An electronics shelf spans the inside of a robot's hull and needs something to rest on along each side wall. Shelf and boards weigh under 1 kg, and the robot takes 3 g knocks, so reckon with 15 N a side.

Datum: on the wall, level with the shelf's underside, at the middle of the shelf's length; plus is towards the tail. The shelf's edge stops 13 mm short of the wall. Each wall has three holes for countersunk M5 screws put in from outside, 10 mm below the shelf, at −114, −10 and +114 mm. The shelf is 240 mm long and is held from above by M4 screws 21 mm in from the wall, at −104, 0 and +104. Nobody can get a spanner underneath once the battery is in. Left and right, that makes 80 a year.

An angle does the job: one leg on the wall, one under the shelf. I fold it from 1.5 mm 5052 aluminium, laser-cut, with a single bend. The legs are 18 and 29 mm, just enough to hold the nuts clear of the bend and the edges, and it is 244 mm long. Under 15 N at 21 mm the bend sees about 3 MPa, so thickness is set by the pressed-in nuts and not by strength.

Those nuts, M5 in the upright leg and M4 in the flat one, mean that every screw goes in from outside or above, with no spanner.

The wall's middle hole is 10 mm off centre, so a rail turned end for end for the other wall would miss it. I cut holes at both −10 and +10; each rail uses one of them, and one part serves both sides.

The part in CadQuery (millimetres):

```python
"""Shelf rail. The origin lies on the upper outer edge; the shelf lies toward -x."""

import cadquery as cq

CLINCH = {3: (4.2, 6.3, 1.5), 4: (5.4, 7.9, 2), 5: (6.4, 8.7, 2)}  # shank, body, height
SHEET, BEND_R = 1.5, 1.5
SIDE_T = 2
HALF_W = 137
WALL_X = HALF_W - SIDE_T
RAIL_SCREW_Y, RAIL_SCREW_Z = (-100, 4, 128), 176
RAIL_Y, RAIL_L, RAIL_X, RAIL_W, RAIL_H, SHELF_Z = 14, 244, WALL_X, 29, 18, 186
SHELF_SCREW_X = 114
SHELF_SCREW_Y = (-90, 14, 118)

bend = BEND_R + SHEET

rail = (
    cq.Workplane("XZ")
    .moveTo(0, -RAIL_H)
    .lineTo(0, -bend)
    .tangentArcPoint((-bend, 0), relative=False)
    .lineTo(-RAIL_W, 0)
    .lineTo(-RAIL_W, -SHEET)
    .lineTo(-bend, -SHEET)
    .radiusArc((-SHEET, -bend), BEND_R)
    .lineTo(-SHEET, -RAIL_H)
    .close()
    .extrude(RAIL_L / 2, both=True)
)
rail = (
    rail.copyWorkplane(cq.Workplane("YZ"))
    .pushPoints([(s * (y - RAIL_Y), RAIL_SCREW_Z - SHELF_Z) for y in RAIL_SCREW_Y[:2] for s in (1, -1)])
    .circle(CLINCH[5][0] / 2)
    .cutBlind(-2 * SHEET)
)
rail = (
    rail.copyWorkplane(cq.Workplane("XY"))
    .pushPoints([(SHELF_SCREW_X - RAIL_X, y - RAIL_Y) for y in SHELF_SCREW_Y])
    .circle(CLINCH[4][0] / 2)
    .cutBlind(-2 * SHEET)
)

result = rail
```
